Close the top of a medical robot's cabinet. People will put cups on it, and computers and a battery lie underneath, so spilt liquid must run off behind the machine.

Heights are from the floor; y runs rearward from the column axis. The cabinet wall below is 190 mm to either side, with a half-round front centred at y = -25. Its top edge is level at 547 up to y = 303, then falls rearward at 27°. A flat rear panel has its outer face at y = 463.5.

A 140 mm square column slides up and down through the cover at the origin. A rubber wiper, 162 mm square outside and 6 mm high, will be glued on the cover round it. Two handle bars, 15.9 by 44.5 mm, come up at x = ±150; they lean back 30° and pass through y = 327 at height 465. Sealant will fill the cover's openings round them. Four posts at x = ±115, y = 5 and 275 will carry it from a deck at 453. Stay below 630 to leave room for hands under the handle. 100 a year.

Water decides the shape. The flat top lies at 604 mm with a rim 4 mm higher round it, so a spill cannot run down the sides. Behind the column the whole section bends down at 27°, parallel to the cabinet's edge. It ends at y = 474, about 10 mm past the rear panel, and drips clear of it.

I form it from 3 mm ABS sheet over one tool. At 100 a year a simple forming tool is enough, and the flanks lean in toward the top, which helps release. V0 grade suits the electrics below.

The lower edge starts at 549, a 2 mm seam above the wall, and keeps its 190 mm half width. After forming, three openings are routed: 146 mm square for the column, 3 mm clear a side, and two for the handle, about 21 by 48 mm seen from above, which is 54 mm long on the slope. The slope meets the leaning bars nearly square, so these stay short and easy to seal. The column's gap lies in the flat top, where a spill would run down the column into the cabinet. The wiper closes it: it rests on 8 mm of the top all round, and stands 2 mm higher than the rim. No cup belongs up there until wiper and sealant are on.

The model, in CadQuery:

```python
"""Top cover."""

import math
import cadquery as cq

BASE_NOSE_Y = -68
REAR_Y = 462
SHELL_T = 3
SEAM = 2
SKIRT_TOP = 174
SHELL_LEVELS = [(SKIRT_TOP + SEAM, 202, BASE_NOSE_Y), (296, 199.8, -26), (308, 194.3, -25), (547, 190, -25)]  # height, half width, centre of the nose
UPPER_HALF = SHELL_LEVELS[-1][1]
NOSE_Y = SHELL_LEVELS[-1][2]
COVER_RIM, COVER_TOP, COVER_DECK = SHELL_LEVELS[-1][0] + SEAM, 608, 604
COVER_PROFILE = [(UPPER_HALF - 1.5, 578, 40), (166, COVER_TOP, 16), (154, COVER_TOP, 6), (147, COVER_DECK, 3)]
KNEE_Y, KNEE_Z, SLOPE = 300, 535, 27  # the top turns down about this line toward the rear
COVER_LAP = 12
HANDLE_BAR = (15.875, 44.45)
HANDLE_HALF = 150
HANDLE_LEAN = 30
HANDLE_FOOT = (327, 465)
COLUMN = 140
COLUMN_R = 10


def polar(r, angle, centre=(0, 0)):
    return centre[0] + r * math.cos(math.radians(angle)), centre[1] + r * math.sin(math.radians(angle))


def outline(*corners):
    """A polygon; a third number rounds that corner."""
    wire = cq.Wire.makePolygon([cq.Vector(c[0], c[1], 0) for c in corners], close=True)
    for c in corners:
        if len(c) > 2:
            corner = cq.Vector(c[0], c[1], 0)
            vertex = min(wire.Vertices(), key=lambda v: (v.Center() - corner).Length)
            wire = wire.fillet2D(c[2], [vertex])
    return wire


def cover_section(inset):
    """Half of the top cover's section across the cabinet, less inset."""
    # the centre line and the rim start out by the inset, so that they end up in place
    section = outline(
        (-inset, COVER_RIM - inset),
        (UPPER_HALF, COVER_RIM - inset),
        (UPPER_HALF, COVER_RIM + 4, 60),
        *COVER_PROFILE,
        (-inset, COVER_DECK),
    )
    if inset:
        section = section.offset2D(-inset)[0]
    return cq.Sketch().face(section)


def cover_body(inset, run):
    """The top cover as a solid, less inset: round nose, straight middle, knee, and a slope that runs on so far."""
    half = cover_section(inset)
    at_nose = cq.Workplane("XZ", origin=(0, NOSE_Y, 0)).placeSketch(half)
    at_knee = cq.Workplane("XZ", origin=(0, KNEE_Y, 0)).placeSketch(half)

    nose = at_nose.revolve(90, (0, 0, 0), (0, -1, 0), combine=False)
    middle = at_nose.extrude(NOSE_Y - KNEE_Y, combine=False)
    knee = at_knee.revolve(SLOPE, (0, KNEE_Z, 0), (-1, KNEE_Z, 0), combine=False)
    slope = at_knee.extrude(-run, combine=False).rotate((0, KNEE_Y, KNEE_Z), (-1, KNEE_Y, KNEE_Z), SLOPE)
    return nose.union(middle).union(knee).union(slope).mirror("YZ", union=True)


def opening(size, at, r):
    """A rounded rectangular cutter through the top."""
    return (
        cq.Workplane("XY", origin=(*at, COVER_RIM - 20))
        .rect(*size)
        .extrude(COVER_TOP - COVER_RIM + 20)
        .edges("|Z")
        .fillet(r)
    )


def cover_openings():
    """The routed holes for the column and the handle's legs, seen from above."""
    lean, slope = math.tan(math.radians(HANDLE_LEAN)), math.tan(math.radians(SLOPE))
    knee = polar(COVER_TOP - KNEE_Z, 90 - SLOPE, (KNEE_Y, KNEE_Z))
    y = (HANDLE_FOOT[0] + lean * (knee[1] + slope * knee[0] - HANDLE_FOOT[1])) / (1 + lean * slope)
    return [opening((COLUMN + 6, COLUMN + 6), (0, 0), COLUMN_R + 3)] + [
        opening((HANDLE_BAR[0] + 5, HANDLE_BAR[1] + 4), (s * HANDLE_HALF, round(y) - 2), 3.5) for s in (-1, 1)
    ]


def make_top_cover():
    cover = cover_body(0, 200).cut(cover_body(SHELL_T, 210))
    behind = (
        cq.Workplane("XZ", origin=(0, REAR_Y + COVER_LAP, 0))
        .rect(4 * UPPER_HALF, 4 * COVER_TOP)
        .extrude(-200)
    )
    cover = cover.cut(behind)
    for cutter in cover_openings():
        cover = cover.cut(cutter)
    return cover


result = make_top_cover()
```
